A bench instrument stands on four feet, one under each corner of its folded sheet floor. Something must carry each foot's load into that floor.

- Datum: the foot's axis.
- The floor is 1.5 mm sheet. It is flat for only 7 mm outward, both to the side and to the front or rear; beyond that it ends or bends up.
- The foot presses from below with a neck of 16 mm diameter. Its M4 screw goes on up into a thread in the floor.
- The floor can take one more fastening further in.
- A neighbouring lip lies under the floor from 26 mm inboard, sideways.
- Load: 22 kg on an uneven bench, so two feet may carry it all, 110 N each.
- The corners are mirror images of each other.
- Wet floors and benches; 400 a year.

The neck's radius is 8 mm, but flat floor reaches only 7 mm outward on two sides. Bearing directly, the foot would hang over the floor's edge and its bend. A flat plate between them spreads the load inward.

- Laser-cut steel, 3 mm thick, 36 x 44 mm, tumbled and powder coated. It reaches 24 and 28 mm inward, which stays 2 mm clear of the lip.
- Taken as a cantilever, 110 N at 10 mm is 1,100 N mm. Across the 4.5 mm hole the narrower section is 31.5 x 3²/6 = 47 mm³, so the stress is 23 MPa.
- One screw would let the plate turn. A second hole, 3.8 mm for M3, lies 14 and 20 mm inward.
- There is no bend and no countersink, so the plate works either way up. Turned over, it fits the mirrored corners, and one piece serves all four.

The model, in CadQuery:

```python
"""Foot plate."""

import cadquery as cq

M3_FREE = 3.8
M4_FIT = 4.5
FOOT_PLATE, FOOT_PLATE_T = (-24, 12, -16, 28), 3  # its edges, from the foot's middle
FOOT_PLATE_SCREW = (-14, 20)

x0, x1, y0, y1 = FOOT_PLATE
plate = (
    cq.Workplane("XY")
    .center((x0 + x1) / 2, (y0 + y1) / 2)
    .rect(x1 - x0, y1 - y0)
    .extrude(FOOT_PLATE_T)
    .edges("|Z")
    .fillet(3)
)
plate = plate.cut(cq.Workplane("XY").circle(M4_FIT / 2).extrude(FOOT_PLATE_T))
plate = plate.cut(
    cq.Workplane("XY").moveTo(*FOOT_PLATE_SCREW).circle(M3_FREE / 2).extrude(FOOT_PLATE_T)
)

result = plate
```
